The foot of a 38 kg bench-mounted robot arm carries the turning shoulder and takes in the cables. 400 a year. Datum: waist axis at the sole, x forward, y left, z up, mm.

- Bench: M8 screws at (±102.5, ±80), 6 mm pins at (±92, −95).
- Waist gear: its output bolts down at z = 54, with a 60 pilot and twelve M4 threads on a 77 circle. Its 110 flange turns above z = 72.
- A 16 mm pin on the shoulder sweeps at radius 70, down to z = 67.
- Stopper: a steel T with a 14 x 80 x 10 bar at x = −103, underside at z = 70. Its stem, 10 wide with a 10 mm rubber buffer on each side, points at the axis, ends at x = −58 and may bend 25 degrees either way. It pushes sideways with up to 9 kN.
- The harness winds under the gear in a smooth round room, at least 130 across and 35 high.
- Connector plate, 104 x 68: upright at x = −116, centred at z = 39.
- Drive torque: 191 N m.
- Guide tube for the harness: sits in a 29 bore through the middle of the web, held from below by two M3 screws on a 39 circle.
- Bottom plate: closes the foot from below against z = 4, with M3 screws at (±72, ±90).
- Gauge pin: 4 mm, through the shoulder into the foot's top at (75, 50), to set the waist's zero.
- Inside: three M4 earth screws and two cable tie mounts on M3 screws.

The foot has to be a stiff box with a well on top, a cable room below and many seats at different heights. At 400 a year that suits a sand casting in A356, heat treated and then milled. The inside opens downward, so one core forms it.

Walls are mostly 9 mm; the rim in front of the pin's track thins to 6 mm, and the harness chamber's own wall is 5 mm. A 10 mm web at z = 44 to 54 takes the gear's twelve screws, and the harness chamber under it is milled smooth to 136 mm. The sole is relieved by 2 mm between four corner pads, so the foot bears next to its screws. The pads are 12.5 mm high at the bolts.

The stopper's blow sets the rear. The connector box has a 12 mm roof, with a seat 6 mm deep in it. The bar's end bears 9000 / (14 × 5.5) = 117 MPa, where the metal yields at about 165, and 6 mm remain below for threads. A pocket 46 mm wide lets the stem bend.

CAD program (CadQuery, mm):

```python
"""Foot. J1 is the waist axis."""

import math
import cadquery as cq

DRAFT = 1
STOCK = 2
LEAD_IN = 0.5
PITCH = {2.5: 0.45, 3: 0.5, 4: 0.7, 5: 0.8, 6: 1, 8: 0.75}  # the M8 pitch is a fine one and is not used here: the bench screws pass through plain holes
CLEAR = {2.5: 2.9, 3: 3.4, 4: 4.5, 5: 5.5, 6: 6.6, 8: 9}
STOP_R, TRACK_HALF = 70, 10  # the shoulder's pin runs in a cast track, up to the stopper's rubber buffers
GAUGE_D, GAUGE_DEPTH = 4, 6
FOOT_L, FOOT_W, FOOT_H, FOOT_R, FOOT_WALL, FOOT_DRAFT = 176, 212, 80, 14, 9, 1.5
BOLT_X, BOLT_Y, LUG_X, LUG_Y, LUG_H, SOLE_RELIEF = 102.5, 80, (48, 115), (63, 109), 12.5, 2
FOOT_PINS, FOOT_PIN_D = [(-92, 95), (92, 95)], 6  # H7, for the bench's two locating pins; seen from below, so that y is reversed
BOX_X, BOX_W, BOX_H, BOX_WALL = -116, 114, 76, 12  # connector box at the rear
WELL_R = 59
PLATE_Z = 4
PANEL_Z = 39
PANEL_SIZE = (104, 68)
PANEL_WINDOW = (84, 50)
FOOT_MOUNTS, J1_GAUGE = {"foot": ((-2, -76, 26), 8), "sockets": ((-82, -4, 44), -90)}, (75, 50)  # seat and heading of each tie mount
FOOT_EARTHS, FOOT_EARTH_Z = {"supply": (-68, 58), "strap": (-40, 86), "foot": (44, -86)}, 34
SPIRAL_AT, SPIRAL_R, SPIRAL_WALL, SPIRAL_GATE = (8, 0), 68, 5, (136, 210)  # the smooth chamber in which the harness winds and unwinds with J1
TRACK_Z = 63.5
STOPPER_X, STOPPER_T, STOPPER_BAR, STOPPER_PLAY = -103, 10, (14, 80, 4.3), 0.2
STOPPER_SCREWS = [(0, -32), (0, 32)]
STEM_ROOM = (34, 46, 4.3)
FLOOR_Z = 98
G25 = {"screw": 4, "out_d": 90, "length": 44, "out_circle": 77, "out_count": 12, "out_pilot": 60, "bore": 29}
WEB = 10
PILOT_H = 2.5
UP, DOWN, AHEAD, BACK, LEFT, RIGHT = (0, 0, 1), (0, 0, -1), (1, 0, 0), (-1, 0, 0), (0, 1, 0), (0, -1, 0)
CENTRE = [(0, 0)]


def facing(origin, z, x=None):
    """A frame at origin whose Z looks that way."""
    return cq.Plane(origin, x or (LEFT if abs(z[0]) > 1e-6 else AHEAD), z)


def polar(r, angle, centre=(0, 0)):
    return centre[0] + r * math.cos(math.radians(angle)), centre[1] + r * math.sin(math.radians(angle))


def clock(r, angle, centre=(0, 0)):
    """A point (x, y) of the plan; the angle runs from the left (+Y) toward the front (+X)."""
    return polar(r, 90 - angle, centre)


def ring(d, count, start=0):
    return [polar(d / 2, start + 360 * k / count) for k in range(count)]


def corners(w, h):
    return [(x, y) for x in (-w / 2, w / 2) for y in (-h / 2, h / 2)]


def rounded(w, h, radius=0):
    sketch = cq.Sketch().rect(w, h)
    return sketch.vertices().fillet(radius) if radius else sketch


def panel(x0, x1, y0, y1, z0, z1, radius=0, taper=0):
    """A rectangle of the plan, extruded up from z0 to z1."""
    return (
        cq.Workplane("XY", origin=((x0 + x1) / 2, (y0 + y1) / 2, z0))
        .placeSketch(rounded(x1 - x0, y1 - y0, radius))
        .extrude(z1 - z0, taper=taper)
    )


def disc(r, z0, z1, centre=(0, 0)):
    return cq.Workplane("XY", origin=(*centre, z0)).circle(r).extrude(z1 - z0)


def cone(r, top, bottom, taper, centre=(0, 0)):
    """A disc of radius r at the top that narrows toward the bottom."""
    height = top - bottom
    low_r = r - height * math.tan(math.radians(taper))
    return cq.Workplane(obj=cq.Solid.makeCone(low_r, r, height, cq.Vector(*centre, bottom), cq.Vector(0, 0, 1)))


def turned(profile):
    """Revolves (diameter, z) points about Z."""
    return cq.Workplane("XZ").polyline([(d / 2, z) for d, z in profile]).close().revolve(360, (0, 0, 0), (0, 1, 0))


def placed(tool, at, points=CENTRE):
    """Copies of a tool at points of a frame."""
    return cq.Workplane(at).pushPoints(points).eachpoint(lambda p: tool.val().moved(p), True)


def drilled(at, points, d, depth, through=True):
    return placed(disc(d / 2, -depth - 0.3 * through, 0.3), at, points)


def tapped(at, points, d, depth, through=False):
    if through:
        return drilled(at, points, d, depth)
    core, end = d - PITCH[d], depth + 3 * PITCH[d]
    tool = turned([(0, 0.3), (d, 0.3), (d, -depth), (core, -depth), (core, -end), (0, -end - 0.18 * core)])
    return placed(tool, at, points)


def seat(at, d, depth, through=False):
    """A fitting bore with a lead-in."""
    depth += 0.3 * through
    return placed(turned([(0, 0), (d + 2 * LEAD_IN, 0), (d, -LEAD_IN), (d, -depth), (0, -depth)]), at)


def faced(at, size, stock=STOCK + 2, points=CENTRE):
    """A milled face or pocket whose floor lies at at."""
    if isinstance(size, tuple):
        w, h, radius = size
        tool = panel(-w / 2, w / 2, -h / 2, h / 2, 0, stock, radius)
    else:
        tool = disc(size / 2, 0, stock)
    return placed(tool, at, points)


DECK_Z = FLOOR_Z - G25["length"] - WEB
SPIRAL_TOP = DECK_Z - STOCK - 1
PANEL_AT = facing((BOX_X, 0, PANEL_Z), BACK, RIGHT)
STOPPER_Z = FOOT_H - STOPPER_T
BOLTS, STOPPER_AT = corners(2 * BOLT_X, 2 * BOLT_Y), facing((STOPPER_X, 0, STOPPER_Z), UP)
BOTTOM_SCREWS = corners(FOOT_L - 2 * FOOT_WALL - 14, FOOT_W - 2 * FOOT_WALL - 14)


def foot_block(z1, inset=0):
    x, y = FOOT_L / 2 - inset, FOOT_W / 2 - inset
    return panel(-x, x, -y, y, -STOCK, z1, FOOT_R - inset / 2, FOOT_DRAFT).faces(">Z").edges().fillet(3)


def foot_outside():
    foot = foot_block(FOOT_H)
    foot = foot.union(panel(BOX_X - 2 * STOCK, 0, -BOX_W / 2, BOX_W / 2, -STOCK, BOX_H, 5, FOOT_DRAFT))
    body = foot.val()
    for u, v in corners(2, 2):
        lug = panel(*sorted(u * x for x in LUG_X), *sorted(v * y for y in LUG_Y), -STOCK, LUG_H + 1.5, FOOT_R, 3)
        foot = foot.union(lug.faces(">Z").edges().fillet(1.5))

    def joins_body(edge):
        """Whether an edge is one at which a lug meets the body."""
        middle = edge.positionAt(0.5)
        return 0 < middle.z < LUG_H + 3 and body.distance(cq.Vertex.makeVertex(*middle.toTuple())) < 0.01

    foot = foot.edges().filter(joins_body).fillet(3)
    well = cone(WELL_R, FOOT_H, DECK_Z + WEB + STOCK, 3).faces("<Z").edges().fillet(4)
    return foot.cut(well).cut(cone(STOP_R + TRACK_HALF, FOOT_H, TRACK_Z + STOCK, DRAFT))


def foot_room():
    """The core of the casting."""
    room = foot_block(FOOT_H - FOOT_WALL, FOOT_WALL)
    room = room.union(panel(BOX_X + BOX_WALL, 0, FOOT_WALL - BOX_W / 2, BOX_W / 2 - FOOT_WALL, -STOCK, BOX_H - BOX_WALL, 5, FOOT_DRAFT))
    room = room.cut(cone(WELL_R + FOOT_WALL - 1, FOOT_H, DECK_Z - STOCK, 2))
    room = room.cut(cone(STOP_R + TRACK_HALF + FOOT_WALL - 1, FOOT_H, TRACK_Z - FOOT_WALL + 3, 2))

    post_z = PLATE_Z - STOCK
    post_h = FOOT_H - post_z
    low_r = 30 - math.sqrt(2) * post_h * math.tan(math.radians(DRAFT))
    for x, y in BOTTOM_SCREWS:
        post = (
            cq.Workplane("XY", origin=(x + math.copysign(9, x), y + math.copysign(9, y), post_z))
            .polygon(4, 2 * low_r)
            .workplane(offset=post_h)
            .polygon(4, 60)
            .loft(ruled=True)
        )
        room = room.cut(post)

    room = room.cut(disc(SPIRAL_R + SPIRAL_WALL, PLATE_Z + 1, FOOT_H, SPIRAL_AT))
    room = room.cut(panel(0, FOOT_L, -44, 44, PLATE_Z + 1, FOOT_H))
    room = room.union(disc(SPIRAL_R - STOCK, 0, DECK_Z - STOCK, SPIRAL_AT))
    start, end = SPIRAL_GATE
    gate_r = SPIRAL_R + SPIRAL_WALL + 1
    gate = (
        cq.Workplane("XY")
        .moveTo(*SPIRAL_AT)
        .lineTo(*clock(gate_r, start, SPIRAL_AT))
        .threePointArc(clock(gate_r, (start + end) / 2, SPIRAL_AT), clock(gate_r, end, SPIRAL_AT))
        .close()
        .extrude(FOOT_MOUNTS["foot"][0][2] + 2)
    )
    room = room.union(gate)

    for (x, y, z), _ in FOOT_MOUNTS.values():
        room = room.cut(cone(9, FOOT_H, z, DRAFT, (x, y)))
    for x, y in FOOT_EARTHS.values():  # each on a rib of the nearest wall
        plan = (x - 5, x + 5, *sorted((y, 1.3 * y))) if abs(y) > abs(x) else (*sorted((x, 1.3 * x)), y - 5, y + 5)
        rib = panel(*plan, FOOT_EARTH_Z - STOCK, FOOT_H)
        room = room.cut(rib.union(disc(7, FOOT_EARTH_Z - STOCK, FOOT_H, (x, y))))

    window = (
        cq.Workplane("YZ", origin=(BOX_X - 10, 0, PANEL_Z))
        .placeSketch(rounded(*PANEL_WINDOW, 5))
        .extrude(10 + BOX_WALL + 6)
    )
    return room.union(window)


foot = foot_outside().cut(foot_room())

# sole
SOLE, RELIEF, PLATE = (facing((0, 0, z), DOWN) for z in (0, SOLE_RELIEF, PLATE_Z))
foot = (
    foot.cut(faced(SOLE, (2 * LUG_X[1] + 30, FOOT_W + 30, 10)))
    .cut(faced(RELIEF, (2 * LUG_X[0] + FOOT_R, 36, 10), SOLE_RELIEF, [(0, s * (FOOT_W - 6) / 2) for s in (1, -1)]))
    .cut(faced(RELIEF, (64, 2 * LUG_Y[0], 10), SOLE_RELIEF, [(-100, 0), (100, 0)]))
    .cut(drilled(SOLE, FOOT_PINS, FOOT_PIN_D, 8, False))
    .cut(faced(PLATE, (FOOT_L - 2 * FOOT_WALL + 2, FOOT_W - 2 * FOOT_WALL + 2, 10), PLATE_Z))
    .cut(tapped(PLATE, BOTTOM_SCREWS, 3, 8))
)

# web that the gear's output is bolted to, and the guide tube below it
OUTPUT, DECK = facing((0, 0, DECK_Z + WEB), UP), facing((0, 0, DECK_Z), DOWN)
foot = (
    foot.cut(faced(OUTPUT, G25["out_d"] + 3))
    .cut(faced(DECK, G25["out_circle"] + 2 * G25["screw"] + 2))
    .cut(seat(OUTPUT, G25["out_pilot"], PILOT_H + 0.5))
    .cut(drilled(OUTPUT, ring(G25["out_circle"], G25["out_count"]), CLEAR[G25["screw"]], WEB))
    .cut(seat(DECK, G25["bore"], WEB - PILOT_H, True))
    .cut(tapped(DECK, ring(G25["bore"] + 10, 2), 3, WEB - PILOT_H - 0.5, True))
)

# spiral chamber, tie mounts and earth screws
foot = foot.cut(faced(facing((*SPIRAL_AT, SPIRAL_TOP), DOWN), 2 * SPIRAL_R, SPIRAL_TOP - PLATE_Z))
for at, _ in FOOT_MOUNTS.values():
    foot = foot.cut(tapped(facing(at, DOWN), CENTRE, 3, 7))
EARTH_AT, EARTHS = facing((0, 0, FOOT_EARTH_Z), DOWN), [(x, -y) for x, y in FOOT_EARTHS.values()]
foot = foot.cut(tapped(EARTH_AT, EARTHS, 4, 8)).cut(faced(EARTH_AT, 16, points=EARTHS))

# bench bolts
foot = foot.cut(faced(facing((0, 0, LUG_H), UP), 20, 2, BOLTS)).cut(drilled(SOLE, BOLTS, CLEAR[8], LUG_H))

# stopper and J1 gauge hole
foot = (
    foot.cut(faced(STOPPER_AT, STEM_ROOM, STOPPER_T + STOCK, [(STEM_ROOM[0] / 2, 0)]))
    .cut(faced(STOPPER_AT, (STOPPER_BAR[0] + STOPPER_PLAY, STOPPER_BAR[1] + STOPPER_PLAY, STOPPER_BAR[2]), BOX_H + STOCK - STOPPER_Z))
    .cut(tapped(STOPPER_AT, STOPPER_SCREWS, 4, STOPPER_Z - BOX_H + BOX_WALL, True))
    .cut(drilled(facing((*J1_GAUGE, FOOT_H), UP), CENTRE, GAUGE_D, GAUGE_DEPTH, False))
)

# connector plate
foot = (
    foot.cut(faced(PANEL_AT, (BOX_W + 2, BOX_H + 30, 10), 6))
    .cut(tapped(PANEL_AT, corners(PANEL_SIZE[0] - 11, PANEL_SIZE[1] - 11), 3, 6.5))
)

result = foot
```
